In a mechanical gauge, this lever turns a link's 3.4 mm stroke into 270° of pointer travel. Its own shaft is the datum; angles are from the line to the pointer's spindle at mid scale.

- Shaft: 3.02 mm seat, 1.5 mm long.
- Spindle: 21.6 mm away, with a 12-tooth pinion, module 0.3, profile shift +0.4, 3 mm wide. The ratio is 11.
- Link pivot: 142° clockwise, adjustable from 6.7 to 9.5 mm radius and clamped from both faces. Its body is 2.6 mm across flats and 3.96 mm long; the washer is 6 mm.
- Two 6 mm pillars, 14 mm from the shaft at 48.4° to either side, must stop it after 14.2° each way, with the teeth still engaged.
- At a stop the link pulls with 7 N.
- Error of the whole gauge: 2% of span.
- 10,000 a year.

A full wheel of 132 teeth would be 40 mm across, yet the lever swings only 28.5° between its stops. That uses about 10 teeth. The sector carries 16, so nearly three spare teeth at each end keep it in mesh.

It is stamped from 1.5 mm brass. The bore is then reamed and the teeth are hobbed from it, because runout between the two would show on the dial. The pinion is twice as wide, which forgives small errors in height.

The straight sides of the toothed part meet the pillars. Link and stops thus act on the same plate, and the press fit on the shaft need not carry the overload torque of 7 x 7.7 = 54 N mm.

The tail has a 2.8 mm slot for the pivot's flats, with 2.3 mm of brass on each side for shoulder and washer to clamp. The slot ends 2.8 mm from the bore, so the seat stays stiff. Fillets of 1 mm join tail and teeth to the 9 mm boss.

The model, in FreeCAD:

```python
"""Sector."""

from math import acos, atan2, cos, degrees, hypot, pi, radians, sin, tan
import FreeCAD as App
import Part
from FreeCAD import Vector


def polar(r, angle):
    return Vector(r * cos(radians(angle)), r * sin(radians(angle)), 0)


def heading(v):
    return degrees(atan2(v.y, v.x))


def elbow(a, ra, b, rb):
    """The point ra from a and rb from b, to the right of the line from a to b."""
    d = (b - a).Length
    return a + polar(ra, heading(b - a) - degrees(acos((ra**2 + d**2 - rb**2) / (2 * ra * d))))


LOW, HIGH, SWEEP = -1, 24, 270
PER_UNIT = SWEEP / (HIGH - LOW)
POCKET_X = -7.5
TUBE_R, TUBE_ARC, TUBE_END = 34, 240, 5  # it uncoils by 4.1 degrees over the span, and is unstressed at zero
CAP_FLOOR = 1.5
LUG_HOLE_AT = 4
TUBE_CENTRE, TIP_ANGLE = Vector(POCKET_X, 0, 0), 270 - TUBE_ARC
TUBE_TIP = TUBE_CENTRE + polar(TUBE_R, TIP_ANGLE) + polar(TUBE_END, TIP_ANGLE - 90)
TIP_PIN = TUBE_TIP + polar(CAP_FLOOR + LUG_HOLE_AT, TIP_ANGLE - 90)
MODULE, SHIFT, BACKLASH = 0.3, 0.4, 0.03
PINION_TEETH, WHEEL_TEETH, SECTOR_TEETH = 12, 132, 16
RATIO = WHEEL_TEETH / PINION_TEETH
SECTOR_R = MODULE * (WHEEL_TEETH / 2 + 1 - SHIFT)
SECTOR_T, SECTOR_BOSS_D, SECTOR_FILLET = 1.5, 9, 1
ARBOR_ANGLE, FAN = -45, 180 * SECTOR_TEETH / WHEEL_TEETH
ARBOR = polar(MODULE * (PINION_TEETH + WHEEL_TEETH) / 2, ARBOR_ANGLE)
TO_MIDDLE = (HIGH + LOW) / 2 * PER_UNIT / RATIO  # the sector's turn from zero to mid scale
SECTOR_ANGLE = ARBOR_ANGLE + 180 - TO_MIDDLE
LINK_L = 26
CRANK, CRANK_W, SLOT_W, SLOT_FROM, SLOT_TO = 7.7, 7.4, 2.8, 5.7, 10.5  # the slot sets the span
TAIL_PIN = elbow(ARBOR, CRANK, TIP_PIN, LINK_L)
CRANK_ANGLE = heading(TAIL_PIN - ARBOR) - SECTOR_ANGLE
SEAT_D = 3

ORIGIN, UP = Vector(0, 0, 0), Vector(0, 0, 1)


def slot(start, end, width):
    """A solid slot, as thick as the sector, between two arc centres."""
    angle = heading(end - start)
    tip, side = polar(width / 2, angle), polar(width / 2, angle + 90)
    edges = [
        Part.LineSegment(start - side, end - side).toShape(),
        Part.Arc(end - side, end + tip, end + side).toShape(),
        Part.LineSegment(end + side, start + side).toShape(),
        Part.Arc(start + side, start - tip, start - side).toShape(),
    ]
    return Part.Face(Part.Wire(edges)).extrude(UP * SECTOR_T)


def spline(points):
    curve = Part.BSplineCurve()
    curve.interpolate(points)
    return curve.toShape()


def tooth_gap(teeth, shift):
    """The gap between two 20 degree involute teeth, on +x."""
    pressure, pitch_r = radians(20), MODULE * teeth / 2
    base, root, top = pitch_r * cos(pressure), pitch_r + MODULE * (shift - 1.25), pitch_r + MODULE * (shift + 1.1)
    at_base = (pi / 2 - 2 * shift * tan(pressure) + BACKLASH / MODULE) / teeth - tan(pressure) + pressure
    radii = [max(base, root) + (top - max(base, root)) * k / 5 for k in range(6)]
    flank = [polar(r, degrees(at_base + tan(acos(base / r)) - acos(base / r))) for r in radii]
    foot = [polar(root, heading(flank[0]))] + flank[: base > root]
    other_flank = [Vector(p.x, -p.y, 0) for p in reversed(flank)]
    other_foot = [Vector(p.x, -p.y, 0) for p in reversed(foot)]
    edges = Part.makePolygon(other_foot + foot).Edges
    edges.append(spline(flank))
    edges += Part.makePolygon([flank[-1], Vector(top + MODULE, 0, 0), other_flank[0]]).Edges
    edges.append(spline(other_flank))
    return Part.Face(Part.Wire(edges))


def sector_outline():
    fan = Part.makeCylinder(SECTOR_R, SECTOR_T, ORIGIN, UP, 2 * FAN).rotated(ORIGIN, UP, -FAN)
    boss = Part.makeCylinder(SECTOR_BOSS_D / 2, SECTOR_T)
    tail = slot(ORIGIN, polar(SLOT_TO, CRANK_ANGLE), CRANK_W)
    outline = boss.multiFuse([fan, tail]).removeSplitter()
    # the upright edges where the fan and the tail leave the boss
    corners = [
        e
        for e in outline.Edges
        if abs(e.CenterOfMass.z - SECTOR_T / 2) < 0.01
        and abs(hypot(e.CenterOfMass.x, e.CenterOfMass.y) - SECTOR_BOSS_D / 2) < 0.01
    ]
    return outline.makeFillet(SECTOR_FILLET, corners)


sector = sector_outline()
sector = sector.cut(Part.makeCylinder(SEAT_D / 2, SECTOR_T))
sector = sector.cut(slot(polar(SLOT_FROM, CRANK_ANGLE), polar(SLOT_TO, CRANK_ANGLE), SLOT_W))
gap = tooth_gap(WHEEL_TEETH, -SHIFT).extrude(UP * SECTOR_T)
sector = sector.cut([gap.rotated(ORIGIN, UP, -FAN + 2 * FAN * k / SECTOR_TEETH) for k in range(SECTOR_TEETH + 1)])

result = sector
Part.show(result)
```
